This hand lever opens the pressure-release valve of a paint sprayer by pulling out a spring-loaded stem: it must lift the stem at least 1 mm with no more than 40 N, stay open by itself, and hang straight down without touching the stem's load when shut. It turns on a level 4 × 20 mm pin through the 6 mm stem; when shut, the pin's axis is 8 mm outside the flat end face of the valve's cap, a 22 mm hexagon with corners pointing along the pin and a 15.6 mm round boss standing 3 mm out of that face. The stem pulls inwards with 133 N plus 35 N for each millimetre of lift, a paint hose runs 26 mm above the pin so nothing may rise more than 16 mm over it, and 3,000 are made a year for wet, dirty sites.

The stem has to be pulled away from the cap, so the lever pushes off the cap's face with two cams, one each side of the boss. That gives a U shape, laser-cut and bent from 2 mm stainless 304, with cheeks 16 mm apart inside. Their holes are 3.97 mm and grip the pin. A laser holds only about 0.1 mm, too coarse for that grip, so they are cut at 3.5 mm, then drilled and reamed in line to 3.97 mm after bending.

Hanging down, the cam reaches 7.4 mm from the pin, 0.6 mm short of the cap, so the spring's whole force stays on the valve. Lifted through 90°, it reaches 9.5 mm and the valve is 1.5 mm open.

The corner between has a 6.1 mm radius and peaks at 9.7 mm. The lever therefore drops back slightly onto its flat, which runs 1.3 mm past the pin, and stays there.

The push on the cap acts at most 3.6 mm off the pin's line. With the hand 40 mm out, 185 × 3.6 / 40 = 17 N, and with friction I expect under 25 N, still to be tested. A heel on each cheek meets the hexagon's underside and stops the lever when it drops.

The model, in OpenSCAD:

```openscad
// Priming lever.

$fn = 96;

PRESS = 0.03;
VALVE_PIN_D = 4;
LEVER_T = 2;
LEVER_R = 2;
LEVER_W = 20;
LEVER_BACK = 11.5;
LEVER_DOWN = 44;
PADDLE_W = 18;
CAM_SHUT = 7.4;  // shut, the cam is 0.6 clear of the cap
CAM_OPEN = 9.5;
CAM_R = 6.1;
CHEEK_DOWN = 13;
RIB_DOWN = 31;
HEEL = [12.5, -8.25];

half = LEVER_W / 2 - LEVER_T - LEVER_R;
root = LEVER_T + LEVER_R - LEVER_BACK;
eps = 0.01;

function unit(v) = v / norm(v);

// The points of corner b, between its neighbours a and c.
function corner(a, b, c) =
    b[2] == 0 ? [[b[0], b[1]]] :
    let (
        p = [b[0], b[1]],
        r = b[2],
        to_a = unit([a[0], a[1]] - p),
        to_c = unit([c[0], c[1]] - p),
        h = acos(to_a * to_c) / 2,
        centre = p + unit(to_a + to_c) * r / sin(h),
        start = p + to_a * r / tan(h) - centre,
        first = atan2(start[1], start[0]),
        sweep = (180 - 2 * h) * sign(cross(-to_a, to_c)),
        steps = ceil($fn * abs(sweep) / 360)
    )
    [for (i = [0:steps])
        let (angle = first + sweep * i / steps)
        centre + r * [cos(angle), sin(angle)]];

// A profile from [u, v, corner radius] points; radius 0 is a sharp corner.
module rounded(corners) {
    n = len(corners);
    polygon([for (i = [0:n - 1])
        each corner(corners[(i + n - 1) % n], corners[i], corners[(i + 1) % n])]);
}

// A cam cheek about its pin, as far as the bend; u points to the valve and v up. Its heel stops under the cap.
module lever_cheek() {
    rounded([
        [root, -RIB_DOWN, 0],
        [root + 2, -RIB_DOWN, 1],
        [-1, -CHEEK_DOWN, 3],
        [HEEL[0], -CHEEK_DOWN, 3],
        [HEEL[0], HEEL[1], 0.5],
        [CAM_SHUT, HEEL[1], 0],
        [CAM_SHUT, CAM_OPEN, CAM_R],
        [root, CAM_OPEN, 0]
    ]);
}

// The flat between the bends, and the paddle under it.
module lever_web() {
    paddle = PADDLE_W / 2;
    right = [
        [paddle - 1, -LEVER_DOWN, 7],
        [paddle, -RIB_DOWN - 2.5, 1],
        [half, -RIB_DOWN - 2.5, 0],
        [half, CAM_OPEN, 0]
    ];
    left = [for (i = [len(right) - 1:-1:0]) [-right[i][0], right[i][1], right[i][2]]];
    rounded(concat(right, left));
}

module web() {
    translate([-LEVER_BACK, 0, 0])
        rotate([90, 0, 90])
            linear_extrude(LEVER_T)
                lever_web();
}

// A quarter turn from the web to the cheek, its ends run eps into both.
module bend() {
    outer = LEVER_R + LEVER_T;
    step = 360 / $fn;
    translate([root, half, -RIB_DOWN])
        linear_extrude(RIB_DOWN + CAM_OPEN)
            polygon([
                [eps, outer],
                for (a = [90:step:180]) outer * [cos(a), sin(a)],
                [-outer, -eps],
                [-LEVER_R, -eps],
                for (a = [180:-step:90]) LEVER_R * [cos(a), sin(a)],
                [eps, LEVER_R]
            ]);
}

module cheek() {
    translate([0, LEVER_W / 2, 0])
        rotate([90, 0, 0])
            linear_extrude(LEVER_T)
                lever_cheek();
}

module side() {
    bend();
    cheek();
}

module pin() {
    rotate([90, 0, 0])
        cylinder(h = 2 * LEVER_W, d = VALVE_PIN_D - PRESS, center = true);
}

difference() {
    union() {
        web();
        side();
        mirror([0, 1, 0]) side();
    }
    pin();
}
```
